A print head of about 8 kg travels 1000 mm along a beam, which also hides its drive belt. Design the beam's body. Heights are from its base, the side away from the head.
- Carriage: 80 long, with a 10 mm buffer at each end. Its grooved rollers grip two hardened 6 mm rods from outside, 34 apart and 32 up.
- Belt: 15 wide. The outgoing run is clamped to the carriage, and the clamp passes 38 up. The return run lies 15 to 19 up and must be covered.
- End housings: 40 wide, each with two M5 screws 24 apart and 5 up, which reach 11 mm in.
- The beam lies on its side, held 1144 apart. Sag up to 0.3 mm can be mapped out.
- A thin sensor lead runs along its upper side.
- Two 1800 mm guides may share the section and are fastened from the side, 15 up, with M5. In all about 190 m a year, 40 pieces of this length.

One extruded section in 6063-T6 can do all these jobs, and the three guides' 190 m a year share the cost of its die. This piece is sawn to 1100 mm: travel, carriage and two buffers. Then it is tapped and anodised.

The section is 40 x 37 mm, so the belt clamp clears its top by 1 mm. A closed tunnel 24 mm wide takes the return belt. It narrows near the base to leave metal round two screw ports, tapped M5 14 mm deep at each end.

The rods' centres lie 1 mm inside the side walls, so the lips reach past half of each rod and hold it. The lips are then rolled onto the rods. A 6 mm slot in each side, 15 mm up, holds nuts on the long guides and the sensor lead here.

With the rods sharing the load, I put the stiffness at 155,000 mm⁴. The sag is 80 x 1144³ / (48 x 70,000 x 155,000) = 0.23 mm.

The model, in build123d:

```python
"""Y slide profile."""

import math
from collections import namedtuple
from build123d import *

Series = namedtuple("Series", "grid slot mouth lip wide knee floor core tap web nut")
B6 = Series(20, 6, 6.2, 1.5, 11, 3.2, 5.5, 4.2, 5, 1.7, (10, 3.1, 1, 1.3))
BOTH = (-1, 1)
LOW = (Align.CENTER, Align.CENTER, Align.MIN)
CUT = Mode.SUBTRACT
SLIDE_WIDE, SLIDE_HIGH, SLIDE_SLOT_Z = 40, 37, 15
ROD, ROD_Y, ROD_Z, ROD_PRESS = 6, 17, 32, 0.03  # the profile's lips are rolled onto the rods
SLIDE_PORTS = [(-12, 5), (12, 5)]
CARRIAGE_LONG = 80
BUFFER = 10
X_TRAVEL, Y_TRAVEL = 1700, 1000
X_SLIDE, Y_SLIDE = [travel + CARRIAGE_LONG + 2 * BUFFER for travel in (X_TRAVEL, Y_TRAVEL)]


def rounds(d, z0, z1, points=((0, 0),), plane=Plane.XY, mode=Mode.ADD):
    """Cylinders from z0 to z1 over a plane."""
    with Locations(*[Location(plane) * Pos(u, v, min(z0, z1)) for u, v in points]):
        Cylinder(d / 2, abs(z1 - z0), align=LOW, mode=mode)


def bores(d, z0, z1, points=((0, 0),), plane=Plane.XY):
    rounds(d, z0, z1, points, plane, CUT)


def outline(points, plane=Plane.XY):
    """A sketch through corners (u, v) or (u, v, radius)."""
    corners = [tuple(p[:2]) for p in points]
    turning = sum(a[0] * b[1] - a[1] * b[0] for a, b in zip(corners, corners[1:] + corners[:1]))
    with BuildSketch(plane) as sketch:
        Polygon(*(corners if turning > 0 else corners[::-1]), align=None)
        for radius in sorted({p[2] for p in points if len(p) > 2}):
            round_ones = [p[:2] for p in points if len(p) > 2 and p[2] == radius]
            fillet([v for v in sketch.vertices() if any(math.dist((v.X, v.Y), p) < 1e-5 for p in round_ones)], radius)
    return sketch.sketch


def slot_corners(series):
    """A T-slot as (across, depth under the face)."""
    s = series
    half = [(s.mouth / 2, -1), (s.mouth / 2, s.lip), (s.wide / 2, s.lip), (s.wide / 2, s.knee), (s.wide / 2 - s.floor + s.knee, s.floor)]
    return half + [(-a, d) for a, d in half[::-1]]


def slide_section():
    """Two seats for the rods, a tunnel for the belt's return, a slot B6 in each side and two screw ports."""
    edge = ROD_Y + 1
    half = [(SLIDE_WIDE / 2, 0, 1), (SLIDE_WIDE / 2, 24.5, 0.5), (edge, 26.5), (edge, SLIDE_HIGH, 1)]
    tunnel = [(7.5, 2.5, 1), (7.5, 8, 1), (12, 11, 1), (12, 34.5, 1)]
    with BuildSketch() as section:
        add(outline(half + [(-p[0], *p[1:]) for p in half[::-1]]))
        add(outline(tunnel + [(-p[0], *p[1:]) for p in tunnel[::-1]]), mode=CUT)
        add([outline([(s * (SLIDE_WIDE / 2 - d), SLIDE_SLOT_Z + a) for a, d in slot_corners(B6)]) for s in BOTH], mode=CUT)
        with Locations((-ROD_Y, ROD_Z), (ROD_Y, ROD_Z)):
            Circle((ROD - ROD_PRESS) / 2, mode=CUT)
        with Locations(*SLIDE_PORTS):
            Circle(B6.core / 2, mode=CUT)
    return section.sketch


length = Y_SLIDE

with BuildPart() as bar:
    extrude(slide_section(), length)
    bores(5, 0, 14, SLIDE_PORTS)
    bores(5, length - 14, length, SLIDE_PORTS)

result = bar.part
```
